We need the 40.5 x 20 mm middle housing of a small servo, 1,500 a year. Datum z 0: ceiling over the gears; x lengthwise from centre.

- Block face z −7.9, with 2 H7 holes at (3.5, ±7.6). Cap seam z 15.1. A 0.5 x 0.8 mm sealing ring at each. M2 screws pass at (±17.6, ±7.4).
- Motor, 16 mm, x −9.8: face z 2, boss 5 x 1, M1.6 screws at y ±5.5, 3.5 mm pinion down to z −1.9.
- It drives a 14.4 mm wheel at x −1.4, z −1.6 to −0.6.
- Pins 2 m6: x −1.4, in a 3.5 x 1.5 bush; x −10.4, ending at z −3.3 inside a gear's 7.2 mm hollow, whose floor is at z −4.85.
- Output bearing, bore 6, x 9.4, z −4.7 to −2.2, 90 N.
- Other wheels in the gear space: 15 mm, x −10.4, z −3.65 to −2.25; output gear 16.6 mm, x 9.4, z −7.6 to −4.2, its 12 mm hub up to z −2.2.
- Potentiometer 12 x 5.5 above it, shaft 3, ear screw 2 x 5 at x 0.9.
- Circuit board's underside: z 18.5.

Hot and damp.

Gear centres must hold in heat and damp, which rules out nylon. PBT-GF30 hardly swells, but ordinary grades turn brittle in hot damp air, as water breaks up the polymer: order a hydrolysis-stabilised one. One moulding gives the tube, the 2 mm deck, the motor cradle and the potentiometer's seat. Pegs, bearing boss and pin seats are then milled in one setting.

The second pin ends under the motor pinion, so a 6.4 mm hood hangs from the deck into the gear's hollow and holds it. The hood is cut back for the wheel, which leaves a window where wheel and pinion mesh.

The bearing stands on a boss 5.98 mm across, bored 3.5 for the potentiometer's shaft. At its 6.7 mm root, 90 N at a lever of 3.45 mm gives about 11 MPa.

At each seam the ring lies round a tongue, inboard of the screws, in a space 0.6 mm deep that squeezes it by a quarter. At the cap this is a groove; at the block it is a step, open outward along the walls. The long walls have half a degree of draft. The screw channels narrow from both ends to 2.2 mm.

The model, in build123d:

```python
"""Middle case. Moulded tube with the gear deck across it; z = 0 is the deck's gear side.
The constants ending in _Z count from the block's far face, 20.9 mm below that."""

import math
from collections import namedtuple
from build123d import *

CASE_L, CASE_W, CASE_R = 40.5, 20, 0.8
BLOCK_H = 13
SHOULDER_Z = 14.3  # where the case's spigot begins
SEAM_Z, SEAM_GAP, SEAM_EDGE = 36, 0.1, 0.15
DRAFT = 0.5
LEAD_IN = 0.3
ROOM_L, ROOM_W, ROOM_R, FLOOR_R = 37.3, 17, 0.5, 0.4  # inside of cap and case
SPIGOT_L, SPIGOT_W, SPIGOT_R = 39.1, 18.7, 1.7  # the case's spigot
PAD_PLAY, SEAT_PLAY = 0.15, 0.05  # of the cap's screw pads in the case's rim, and of motor and potentiometer
TONGUE_W, GROOVE_W, GROOVE_DEPTH = 0.4, 0.6, 0.6  # tongue and screw pads seat hard and squeeze the ring by a quarter
PEG_X, PEG_Y, PEG_D, PEG_L, PEG_BOSS_D = 3.5, 7.6, 1.97, 2.8, 2.2  # two dowel pegs beside the output set the case on the block
SMALL_LEAD_IN = 0.2
PEGS = [(PEG_X, -PEG_Y), (PEG_X, PEG_Y)]
SCREW_X, SCREW_Y = 17.6, 7.4
SCREW_CLEAR = 2.2
CORNER_R = 2.5
WAIST_Z = (BLOCK_H + SEAM_Z) / 2  # where the screw channels are narrowest
CORNERS = [(sx * SCREW_X, sy * SCREW_Y) for sx, sy in ((-1, -1), (1, -1), (1, 1), (-1, 1))]
Gear = namedtuple("Gear", "module teeth shift backlash")
MOTOR_PINION, WHEEL_1 = Gear(0.3, 9, 0.4, 0), Gear(0.3, 47, -0.5, 0.05)
PINION_2, WHEEL_3 = Gear(0.4, 10, 0.4, 0), Gear(0.4, 35, -0.4, 0.03)
PINION_3, OUTPUT_WHEEL = Gear(0.4, 14, 0.3, 0), Gear(0.4, 40, -0.3, 0.03)


def centres(pinion, wheel):
    return pinion.module * (pinion.teeth + wheel.teeth) / 2


def tip_d(gear):
    return gear.module * (gear.teeth + 2 + 2 * gear.shift)


OUTPUT_X = 9.4
CENTRE_X = OUTPUT_X - centres(PINION_3, OUTPUT_WHEEL)  # pin of gears 1 and 3
HAT_X = CENTRE_X - centres(PINION_2, WHEEL_3)  # pin of gear 2
MOTOR_X = CENTRE_X - centres(MOTOR_PINION, WHEEL_1)
DECK_Z, DECK_T, FLOOR_Z = 20.9, 2, 10.3  # the gears lie between the case's deck and the block's floor
END_PLAY, GEAR_GAP = 0.1, 0.6  # wheels that overlap stay apart at the end of their play
PIN_BORE = 2.02
BUSH_D = 3.5
BUSH_L = 1.5
NOSE = 0.3
PINION_2_FACE = 3.6
HAT_CROWN = 2
HAT_PLAY = 0.15
WHEEL_3_T = 2
GEAR_2_Z, WHEEL_3_Z = FLOOR_Z + HAT_PLAY, FLOOR_Z + END_PLAY + NOSE
HAT_Z = GEAR_2_Z + PINION_2_FACE
BEARING_T = 2.5
BOSS_D = 5.98
SHOULDER_D = 6.7
OUTPUT_FACE = 3.4
OUTPUT_HUB_H = 2
OUTPUT_GEAR_Z = WHEEL_3_Z + WHEEL_3_T + GEAR_GAP
INNER_BEARING_Z = OUTPUT_GEAR_Z + OUTPUT_FACE + OUTPUT_HUB_H - BEARING_T
BOSS_TIP_Z, BOSS_SHOULDER_Z = INNER_BEARING_Z + END_PLAY, INNER_BEARING_Z + BEARING_T + 2 * END_PLAY
MOTOR_D = 16
MOTOR_L = 16.5
MOTOR_BOSS_D = 5
MOTOR_BOSS_H = 1
MOTOR_SCREW_CLEAR = 1.8
MOTOR_SCREW_Y = 5.5
MOTOR_Z = DECK_Z + DECK_T
CRADLE_D, CRADLE_T, CRADLE_H, CRADLE_FROM = 16.2, 1.15, 4.5, 4.5
HOOD_D, HOOD_GAP, CHAMBER_D, CHAMBER_H, SHUT_OFF = 6.4, 0.22, 4.5, 2.2, 3  # the hood round the motor's pinion
HOOD_SEAT_DEPTH, HOOD_VENT_D = 2, 1.8  # the step between them keeps the pin off the motor's shaft
HOOD_H = DECK_Z - (HAT_Z + HAT_CROWN + HAT_PLAY)
POT_D = 12
POT_H = 5.5
POT_CLEAR = 3.5
POT_EAR_X = -8.5
POT_EAR_T = 0.8
POT_BOSS_W = 4.8
POT_SEAT_T, POT_SEAT_H = 1, 1.5
POT_SCREW_PILOT = 1.6
POT_PILOT_DEPTH = 4.7
BOARD_W = 16.2
BOARD_Z = MOTOR_Z + MOTOR_L
POST_X = 13.4
POST_Y = 6.8
POST_T = 1.2
ABOVE = (Align.CENTER, Align.CENTER, Align.MIN)
BELOW = (Align.CENTER, Align.CENTER, Align.MAX)


def corner_outline(radius, reach=4):
    """The four corners, each rounded about its case screw and open outward."""
    with BuildSketch(mode=Mode.PRIVATE) as outline:
        with GridLocations(2 * SCREW_X + reach, 2 * SCREW_Y + reach, 2, 2):
            RectangleRounded(reach + 2 * radius, reach + 2 * radius, radius)
    return outline.sketch


def room_outline(grow=0):
    """The inside of cap and case, between the four screw bosses; grown, the lines of the seal round it."""
    length, width = ROOM_L + 2 * grow, ROOM_W + 2 * grow
    with BuildSketch(mode=Mode.PRIVATE) as outline:
        Rectangle(length, width)
        add(corner_outline(CORNER_R - grow), mode=Mode.SUBTRACT)
        fillet([v for v in outline.vertices() if abs(v.X) > length / 2 - 0.01 or abs(v.Y) > width / 2 - 0.01], ROOM_R + grow)
    return outline.sketch


def case_outline():
    with BuildSketch(mode=Mode.PRIVATE) as outline:
        RectangleRounded(CASE_L, CASE_W, CASE_R)
    return outline.sketch


def rib_outline(side, outer=(ROOM_W + TONGUE_W) / 2):
    """A rib on one side wall, under the board's edge."""
    with BuildSketch(mode=Mode.PRIVATE) as outline:
        with Locations((POST_X, side * (POST_Y + outer) / 2)):
            Rectangle(POST_T, outer - POST_Y)
    return outline.sketch


def spigot_outline(play=0):
    with BuildSketch(mode=Mode.PRIVATE) as outline:
        RectangleRounded(SPIGOT_L + 2 * play, SPIGOT_W + 2 * play, SPIGOT_R + play)
    return outline.sketch


def pad_outline():
    """A pad round each screw, outside the gasket."""
    with BuildSketch(mode=Mode.PRIVATE) as outline:
        add(spigot_outline())
        add(corner_outline(CORNER_R - TONGUE_W - GROOVE_W), mode=Mode.INTERSECT)
    return outline.sketch


def tapered(outline, start, end, angle=DRAFT):
    """An outline drawn from one height to another, narrowing on the way by the mould's draft."""
    with BuildPart(mode=Mode.PRIVATE) as prism:
        with BuildSketch(Plane.XY.offset(start)):
            add(outline)
        extrude(amount=end - start)
        sides = prism.faces().filter_by(lambda f: f.bounding_box().size.Z > 0.01)
        draft(sides, Plane(origin=(0, 0, start), z_dir=(0, 0, end - start)), angle)
    return prism.part


def room(mouth, floor):
    """A moulded hollow, drafted from its mouth and rounded at its floor."""
    with BuildPart(mode=Mode.PRIVATE) as hollow:
        add(tapered(room_outline(), mouth, floor))
        fillet(hollow.edges().group_by(Axis.Z)[0 if floor < mouth else -1], FLOOR_R)
    return hollow.part


def rim(part, z, radius=None):
    """The round edges of a part that lie at one height, all or those of one radius."""
    edges = part.edges().filter_by(GeomType.CIRCLE).filter_by_position(Axis.Z, z - 0.001, z + 0.001)
    return edges if radius is None else edges.filter_by(lambda e: abs(e.radius - radius) < 0.001)


def pinion_chamber():
    """Room for the motor's pinion in the deck and inside the hood, drafted so that core and cavity shut in its window."""
    slope = math.tan(math.radians(SHUT_OFF))
    with BuildPart(mode=Mode.PRIVATE) as chamber:
        with Locations((MOTOR_X, 0, -CHAMBER_H)):
            Cone(CHAMBER_D / 2 - CHAMBER_H * slope, CHAMBER_D / 2 + DECK_T * slope, CHAMBER_H + DECK_T, align=ABOVE)
    return chamber.part


seam, shoulder, waist = SEAM_Z - DECK_Z, SHOULDER_Z - DECK_Z, WAIST_Z - DECK_Z
tongue, foot = seam + SEAM_GAP, BLOCK_H - DECK_Z
post_top, ear_z = BOARD_Z - DECK_Z, DECK_T + POT_H - POT_EAR_T
with BuildPart() as case:
    add(tapered(case_outline(), seam, shoulder))
    chamfer(case.edges().group_by(Axis.Z)[-1], SEAM_EDGE)
    with BuildSketch(Plane.XY.offset(shoulder)):
        add(spigot_outline())
    extrude(amount=foot + GROOVE_DEPTH - shoulder)
    with BuildSketch(Plane.XY.offset(foot)):  # tongue and pads on the block
        add(room_outline(TONGUE_W))
        add(pad_outline())
    extrude(amount=GROOVE_DEPTH)
    with BuildSketch(Plane.XY.offset(tongue)):  # register for the gasket and the cap's pads
        add(spigot_outline(PAD_PLAY))
    extrude(amount=-GROOVE_DEPTH, mode=Mode.SUBTRACT)
    with BuildSketch(Plane.XY.offset(tongue)):  # tongue under the cap
        add(room_outline(TONGUE_W))
    extrude(amount=-GROOVE_DEPTH)
    add(room(tongue, DECK_T), mode=Mode.SUBTRACT)  # motor room
    add(room(foot, 0), mode=Mode.SUBTRACT)  # gear well
    with Locations(*[(x, y, foot) for x, y in PEGS]):  # dowel pegs on their bosses
        Cone(PEG_BOSS_D / 2, PEG_BOSS_D / 2 - foot * math.tan(math.radians(DRAFT)), -foot, align=ABOVE)
        Cylinder(PEG_D / 2, PEG_L, align=BELOW)
    chamfer(rim(case, foot - PEG_L), LEAD_IN)

    with BuildSketch(mode=Mode.PRIVATE) as cradle:  # motor cradle, tied to both walls
        with Locations((MOTOR_X, 0)):
            Circle(CRADLE_D / 2 + CRADLE_T)
        with Locations((MOTOR_X + CRADLE_FROM, 0)):
            Rectangle(MOTOR_D, CASE_W, align=(Align.MAX, Align.CENTER), mode=Mode.SUBTRACT)
            Rectangle(CRADLE_T, SPIGOT_W, align=(Align.MIN, Align.CENTER))
        with Locations((MOTOR_X, 0)):
            Circle(CRADLE_D / 2, mode=Mode.SUBTRACT)
    add(tapered(cradle.sketch, DECK_T, DECK_T + CRADLE_H))
    with BuildSketch(mode=Mode.PRIVATE) as boss:  # boss under the potentiometer's ear
        with Locations((OUTPUT_X + POT_EAR_X, 0)):
            Rectangle(2 * (-POT_EAR_X - POT_D / 2 + POT_SEAT_T / 2), POT_BOSS_W)
        with Locations((OUTPUT_X, 0)):
            Circle(POT_D / 2 + SEAT_PLAY, mode=Mode.SUBTRACT)
        with Locations((MOTOR_X, 0)):
            Circle(CRADLE_D / 2 + CRADLE_T / 2, mode=Mode.SUBTRACT)
    add(tapered(boss.sketch, DECK_T, ear_z))
    with BuildSketch(Plane.XY.offset(DECK_T)):  # potentiometer's seat
        with Locations((OUTPUT_X, 0)):
            Circle(POT_D / 2 + POT_SEAT_T)
            Circle(POT_D / 2 + SEAT_PLAY, mode=Mode.SUBTRACT)
    extrude(amount=POT_SEAT_H)
    for side in (-1, 1):  # ribs under the board
        add(tapered(rib_outline(side), tongue, DECK_T, -DRAFT))
        add(tapered(rib_outline(side, BOARD_W / 2), tongue, post_top))

    with BuildSketch(mode=Mode.PRIVATE) as hood:  # hood that carries the pin of gear 2, cut back for wheel 1
        with Locations((HAT_X, 0)):
            Circle(HOOD_D / 2)
        with Locations((CENTRE_X, 0)):
            Circle(tip_d(WHEEL_1) / 2 + HOOD_GAP, mode=Mode.SUBTRACT)
    add(tapered(hood.sketch, 0, -HOOD_H))
    add(pinion_chamber(), mode=Mode.SUBTRACT)
    with Locations((HAT_X, 0, -HOOD_H)):
        Cylinder(PIN_BORE / 2, HOOD_SEAT_DEPTH, align=ABOVE, mode=Mode.SUBTRACT)
        Cylinder(HOOD_VENT_D / 2, HOOD_H - CHAMBER_H, align=ABOVE, mode=Mode.SUBTRACT)
    chamfer(rim(case, -HOOD_H, PIN_BORE / 2), SMALL_LEAD_IN)
    with Locations((OUTPUT_X, 0, 0)):  # boss for the inner MR106 bearing
        Cylinder(SHOULDER_D / 2, DECK_Z - BOSS_SHOULDER_Z, align=BELOW)
        Cylinder(BOSS_D / 2, DECK_Z - BOSS_TIP_Z, align=BELOW)
    chamfer(rim(case, BOSS_TIP_Z - DECK_Z, BOSS_D / 2), LEAD_IN)
    with Locations((OUTPUT_X, 0, DECK_T)):
        Hole(POT_CLEAR / 2, MOTOR_Z - INNER_BEARING_Z)
    with Locations((CENTRE_X, 0, 0)):  # bush seat
        Cylinder(BUSH_D / 2, BUSH_L, align=ABOVE, mode=Mode.SUBTRACT)
    with Locations((MOTOR_X, 0, DECK_T)):  # centres the motor's boss
        Cylinder(MOTOR_BOSS_D / 2 + SEAT_PLAY / 2, MOTOR_BOSS_H + END_PLAY, align=BELOW, mode=Mode.SUBTRACT)
    with Locations((MOTOR_X, -MOTOR_SCREW_Y, 0), (MOTOR_X, MOTOR_SCREW_Y, 0)):
        Cylinder(MOTOR_SCREW_CLEAR / 2, DECK_T, align=ABOVE, mode=Mode.SUBTRACT)
    with Locations((OUTPUT_X + POT_EAR_X, 0, ear_z)):
        Cylinder(POT_SCREW_PILOT / 2, POT_PILOT_DEPTH, align=BELOW, mode=Mode.SUBTRACT)
    mouth_r = SCREW_CLEAR / 2 + (waist - foot) * math.tan(math.radians(DRAFT))
    with Locations(*[(x, y, waist) for x, y in CORNERS]):  # screw channels
        Cone(mouth_r, SCREW_CLEAR / 2, waist - foot, align=BELOW, mode=Mode.SUBTRACT)
        Cone(SCREW_CLEAR / 2, mouth_r, seam - waist, align=ABOVE, mode=Mode.SUBTRACT)

result = case.part
```
